- Mounts an ultrasonic range sensor in the outer cover of a cleaning robot, and trims the opening.
- The sensor has two round cans, 16 mm in diameter and 12.5 mm long, 26 mm apart. Their fronts should lie level with the part's own front.
- The cover is 3.5 mm plastic with two 20 mm holes at the same 26 mm spacing. Its outside is slightly curved, with a radius of 2.6 m or more.
- Datum: the cover's outer face, midway between the holes.
- Loads are small: the sensor's few grams, and wiping with a wet cloth.
- People brush past, so no sharp edges.
- Four per machine, 400 a year.

The part is a flat oval rim with two sleeves behind it. The sleeves find the cover's holes and hold the cans, so nothing has to be lined up by hand.

Each sleeve is 19.8 mm outside and 16.2 mm inside. That leaves 0.1 mm all round for adhesive on both faces, and a wall of 1.8 mm. The sleeves run 10 mm back from a 2.5 mm rim, so a 12.5 mm can is held over its whole length and ends flush in front.

The rim is 58 × 30 mm and hides the edges of both holes. Its front edge is rounded to 1.5 mm. Over 58 mm the cover curves by less than 0.2 mm, so the back can stay flat and the adhesive fills the rest. Sintered PA12 needs no mould for 400 a year.

The model, in CadQuery:

```python
"""Sonar bezel."""

import cadquery as cq

BOND = 0.1  # glue line
SONAR_BEZEL, SONAR_PITCH, SONAR_HOLE, SONAR_CAN = (58, 30), 26, 20, 16

bezel = (
    cq.Workplane("XY")
    .slot2D(*SONAR_BEZEL)
    .extrude(2.5)
    .faces(">Z")
    .edges()
    .fillet(1.5)
    .faces("<Z")
    .workplane(origin=(0, 0, 0))
    .rarray(SONAR_PITCH, 1, 2, 1)
    .circle(SONAR_HOLE / 2 - BOND)
    .extrude(10)
    .faces(">Z")
    .workplane(origin=(0, 0, 0))
    .rarray(SONAR_PITCH, 1, 2, 1)
    .hole(SONAR_CAN + 2 * BOND)
)

result = bezel
```
